The main switch of a rail cart needs a splash-tight housing at the cart's end, hanging from a beam 117 mm above its centre by two ears to be welded to the outside of its short sides. Six single-core cables of a 36 V AC supply, 11 mm thick and carrying up to 115 A at rated pull and twice that for seconds, enter separately through M20 glands from behind. From the switch's centre, four terminals lie 65 mm to one side at heights of ±18 and ±54 mm, and two lie 65 mm to the other at ±36 mm. The switch is 150 × 130 mm, stands 90 mm high with its fuses, and has M5 screws at ±40 and ±73 mm. Cables bend to 35 mm radius. A front cover closes on a flange to be welded round the mouth; 50 a year.

A lone AC core passing through a steel wall would heat it, so the box is of aluminium, 5052, which also folds and welds well. It is 320 × 180 × 150 mm. The 90 mm half-height stays below the beam, and the depth lets the cables rise past the terminals, turn and come down on them.

The glands go in the back wall, 136 mm from the centre, each level with its own terminal, so no cables cross. At 36 mm pitch there is room between their nuts.

The box is cut by laser from one 2.5 mm sheet and folded up on four sides, with reliefs at the corners. These are then welded tight, and the mouth is left plain for the flange. The four 6.4 mm holes take pressed-in M5 nuts for the switch. No other holes are made, so each one is filled by a gland or a sealed screw.

CAD program (CadQuery, mm):

```python
"""Switch box. Its floor is the back wall, centred on the origin; +y is up in the cart, and +z points to the mouth."""

import cadquery as cq

SHEET, SHEET_R = 2.5, 2.5  # brackets and boxes: thickness, inner bend radius
TRAY_GAP, TRAY_RELIEF = 0.5, 2  # between two folded walls; past the bends at a corner
GLAND_D = 20
GLAND_PITCH = 36
ROW = [(k - 1.5) * GLAND_PITCH for k in range(4)]  # four terminals, each in line with its gland
COLLECTORS = ("left rear", "left front", "right front", "right rear")
POLES = {"feed a": GLAND_PITCH, "feed b": -GLAND_PITCH}
CONTROL_BOX = (320, 180, 150)  # length, height and depth of this box
SWITCH_GLAND_X = 136
SWITCH_GLANDS = {
    **{name: (SWITCH_GLAND_X, y) for name, y in zip(COLLECTORS, ROW)},
    **{name: (-SWITCH_GLAND_X, y) for name, y in POLES.items()},
}
CLINCH_HOLE = 6.4


def tray(length, width, depth):
    """Folded from one sheet: its floor's outside lies on z = 0."""
    # Its four corners and their reliefs are TIG welded tight; the beads are not drawn
    bend = SHEET + SHEET_R
    box = cq.Workplane("XY").box(length - 2 * bend, width - 2 * bend, SHEET, centered=(True, True, False))
    for turn in range(4):
        half, span = (length / 2, width / 2) if turn % 2 == 0 else (width / 2, length / 2)
        wall = (
            cq.Workplane("XZ")
            .moveTo(half - 2 * bend, 0)
            .lineTo(half - bend, 0)
            .tangentArcPoint((half, bend), relative=False)
            .lineTo(half, depth)
            .lineTo(half - SHEET, depth)
            .lineTo(half - SHEET, bend)
            .tangentArcPoint((half - bend, SHEET), relative=False)
            .lineTo(half - 2 * bend, SHEET)
            .close()
            .extrude(span - SHEET - TRAY_GAP, both=True)
        )
        box = box.union(wall.rotate((0, 0, 0), (0, 0, 1), 90 * turn))
    relief = 2 * (bend + TRAY_RELIEF)
    return box.cut(cq.Workplane("XY").rarray(length, width, 2, 2).box(relief, relief, relief))  # corner reliefs


GLAND_HOLE = GLAND_D + 0.2
SWITCH_HOLES = [(x, y) for x in (-40, 40) for y in (-73, 73)]

box = tray(*CONTROL_BOX)
for d, places in ((GLAND_HOLE, list(SWITCH_GLANDS.values())), (CLINCH_HOLE, SWITCH_HOLES)):
    box = box.cut(cq.Workplane("XY").pushPoints(places).circle(d / 2).extrude(SHEET))

result = box
```
